A spraying drone's four arms are carbon tubes of 40 mm outside diameter, each held at the hub in two clamps 46 mm apart, and this piece is the lower half of such a clamp. Measured from the tube's axis, the hub plate lies 30 mm below and has 3.4 mm holes 14 mm to either side; the upper half has M3 screws 24 mm to either side, whose tips end 5.7 mm below the axis, and the tube has a 4.1 mm hole in its lower wall at the inner clamp, by which it must be kept from turning and sliding. At full thrust the tube presses down on the inner clamp with 1.74 kN and pulls the outer one up with 1.89 kN, in damp, dusty air; 2,400 are needed a year.

The same piece has to serve both clamps, so it must take push and pull. I mill it from 6061-T6 as one 8 mm thick profile, which needs little more than a single outline cut, and anodise it.

The bore is 40 mm, and the top faces stop 0.5 mm below the axis so that the clamp can close on the tube. At 56 mm wide, the top leaves 2.5 mm of metal on both sides of each M3 thread. The screws engage over 5.2 mm; 945 N on half of that 3 mm cylinder's wall, 24.5 mm², is about 39 MPa of shear in the aluminium.

The foot is 40 mm wide, with two M3 threads from below. A recess 18 mm wide and 5 mm deep between them makes it bear beside its screws. Above the recess 5 mm of metal remain, with a 3.98 mm hole in which a 4 mm pin is pressed to stand in the tube's hole. Every saddle has this hole, so there is one part to stock.

CAD program (build123d, mm):

```python
"""Root saddle. Lower half of a root clamp; the tube lies along z, and y is up."""

import math
from build123d import *

ARM_Z = 437
TUBE_D = 40
PITCH = {3: 0.5, 4: 0.7, 5: 0.8}
DRILL_POINT = 140
SHORT_TAP = 7
FLOOR_Z = 407
CLAMP_T = 8
CLAMP_W = 56
CLAMP_GAP = 1
SADDLE_H = ARM_Z - FLOOR_Z
CLAMP_SCREW_Y, FOOT_SCREW_Y, FOOT_W, FOOT_H, WAIST_H = 24, 14, 40, 5, 8
ROOT_PIN_D = 4
ROOT_PIN_GRIP = 0.02


def mirrored(half):
    """The right half of an outline, and its left half on the way back."""
    return [*half, *((-x, *rest) for x, *rest in reversed(half) if x)]


def outline(corners):
    """A polygon of (x, y) or (x, y, corner radius)."""
    with BuildSketch() as sketch:
        Polygon(*[c[:2] for c in corners], align=None)
        for x, y, *radius in corners:
            if radius and radius[0]:
                fillet(sketch.vertices().sort_by_distance((x, y, 0))[0], radius[0])
    return sketch.sketch


def turned(profile):
    """A body of revolution about z from (r, z) corners."""
    with BuildPart() as body:
        with BuildSketch(Plane.XZ):
            add(outline(profile))
        revolve(axis=Axis.Z)
    return body.part


def holes(places, way, d, depth, sink=0, core=0):
    """Cuts holes along way; sink is the diameter of a countersink, core how far the tap drill goes on."""
    profile = [(0, 0), (sink / 2, 0), (d / 2, (sink - d) / 2)] if sink else [(0, 0), (d / 2, 0)]
    profile.append((d / 2, depth))
    if core:
        r = (d - PITCH[d]) / 2
        profile += [(r, depth), (r, depth + core), (0, depth + core + r / math.tan(math.radians(DRILL_POINT / 2)))]
    else:
        profile.append((0, depth))
    cutter = turned(profile)
    add([Plane(Vector(at), z_dir=way) * cutter for at in places], mode=Mode.SUBTRACT)


def tapped(places, way, d, depth):
    holes(places, way, d, depth, core=3 * PITCH[d])


with BuildPart() as saddle:
    with BuildSketch():
        add(outline(mirrored([(FOOT_W / 2, -SADDLE_H), (FOOT_W / 2, FOOT_H - SADDLE_H, 4), (CLAMP_W / 2, FOOT_H + WAIST_H - SADDLE_H, 3), (CLAMP_W / 2, -CLAMP_GAP / 2)])))
        Circle(TUBE_D / 2, mode=Mode.SUBTRACT)
        with Locations((0, -SADDLE_H)):
            RectangleRounded(FOOT_SCREW_Y + 4, 2 * FOOT_H, 4, mode=Mode.SUBTRACT)
    extrude(amount=CLAMP_T)
    tapped([(s * CLAMP_SCREW_Y, -CLAMP_GAP / 2, CLAMP_T / 2) for s in (1, -1)], (0, -1, 0), 3, SHORT_TAP)
    tapped([(s * FOOT_SCREW_Y, -SADDLE_H, CLAMP_T / 2) for s in (1, -1)], (0, 1, 0), 3, SHORT_TAP)
    holes([(0, -SADDLE_H, CLAMP_T / 2)], (0, 1, 0), ROOT_PIN_D - ROOT_PIN_GRIP, SADDLE_H)

result = saddle.part
```
